- Job: carry the rotor of a small camera motor in two ball bearings. Heights are from the motor's mounting face, which nothing may pass.
- Lower bearing: bore 4 mm, height 1.4 to 5.4. Its inner ring must slide on by hand.
- Upper bearing: bore 4 mm, height 8 to 12. Its inner ring must stay fast.
- Rotor hub: steel, reamed 4 mm, from 12 up to the rotor's face at 17, where the mouth opens to 5 mm. It must never come loose. The shaft enters it from below.
- Under the lower bearing: a 0.2 mm shim, then a 0.4 mm circlip to DIN 471.
- Loads: 25 N pulling the rotor off, on top of the 6 N with which a wave washer under the upper bearing always lifts it; 1.5 N·m of tilt on the hub.
- Slow part-turns, dry air.
- 100,000 a year.

Tilt decides the strength: 1.5 N·m on a 4 mm section gives 1500 / 6.28 = 239 MPa at the upper bearing. Hardened 420 stainless steel takes that and needs no plating. The shaft is turned from drawn bar, hardened, then ground on its three seats.

The seats grow towards the hub, so each ring passes the smaller ones freely: 3.992 mm for the sliding lower ring, 4.004 mm for the pressed upper one, and 4.03 mm in the hub. That last 0.03 mm of interference stretches the ductile hub. The top edge has a 0.8 mm radius to lead it in, which leaves 3.9 mm of full grip.

At 16.7 mm long it ends flush with the rotor's face and 0.3 mm above the mounting face. The circlip's groove is 3.8 mm across and 0.5 mm wide, with 0.5 mm of steel below it. Its shoulder, about 0.1 mm deep, sees the pull and the wave washer together, 25 + 6 = 31 N over 1.2 mm², or 26 MPa.

The model, in CadQuery:

```python
"""Shaft. Z = 0 is its lower end, 0.3 mm above the mounting face; the hub's end is up."""

from math import radians, tan
import cadquery as cq

CUP_H = 12
POCKET_DEEP = 3.2
FLOOR_T = 1.5
NOSE_H = 0.3
SHAFT_D, SHAFT_END_R, DIMPLE_D, DIMPLE_ANGLE = 4, 0.8, 0.8, 118
SHAFT_Z, CHAMFER = 0.3, 0.2
HUB_GRIP = 0.03  # press fit, which the ductile hub takes by stretching
BEARING_W = 4
RING_GRIP = 0.004
SLIDE_PLAY = 0.008  # lower inner ring on g5
GROOVE_D, GROOVE_W, GROOVE_FROM = 3.8, 0.5, 0.5  # for a circlip DIN 471
FOOT_T = 2.6
BOARD_T = 0.8
RIM_GAP = 1.6
BOARD_TOP = FOOT_T + BOARD_T
CUP_Z = BOARD_TOP + RIM_GAP
CEILING = CUP_H - POCKET_DEEP - FLOOR_T
NOSE_Z = CEILING - NOSE_H
UPPER_Z = CUP_Z + NOSE_Z - BEARING_W
SHAFT_L = CUP_Z + CUP_H - SHAFT_Z
RING_SEAT, HUB_SEAT = UPPER_Z - SHAFT_Z, CUP_Z + CEILING - SHAFT_Z
SHAFT_SEATS = [(SHAFT_D - SLIDE_PLAY, 0, RING_SEAT), (SHAFT_D + RING_GRIP, RING_SEAT, HUB_SEAT), (SHAFT_D + HUB_GRIP, HUB_SEAT, SHAFT_L)]
DIMPLE_DEEP = DIMPLE_D / 2 / tan(radians(DIMPLE_ANGLE / 2))

shaft = cq.Workplane("XY")
for d, start, end in SHAFT_SEATS:
    shaft = shaft.union(cq.Workplane("XY", origin=(0, 0, start)).circle(d / 2).extrude(end - start))
shaft = shaft.faces(">Z").edges().fillet(SHAFT_END_R)
shaft = shaft.faces("<Z").edges().chamfer(CHAMFER)

dimple = (
    cq.Workplane("XZ")
    .polyline([(0, SHAFT_L - DIMPLE_DEEP), (DIMPLE_D / 2, SHAFT_L), (0, SHAFT_L)])
    .close()
    .revolve(360, (0, 0, 0), (0, 1, 0))
)
groove = (
    cq.Workplane("XY", origin=(0, 0, GROOVE_FROM))
    .circle(SHAFT_D)
    .circle(GROOVE_D / 2)
    .extrude(GROOVE_W)
)

result = shaft.cut(dimple).cut(groove)
```
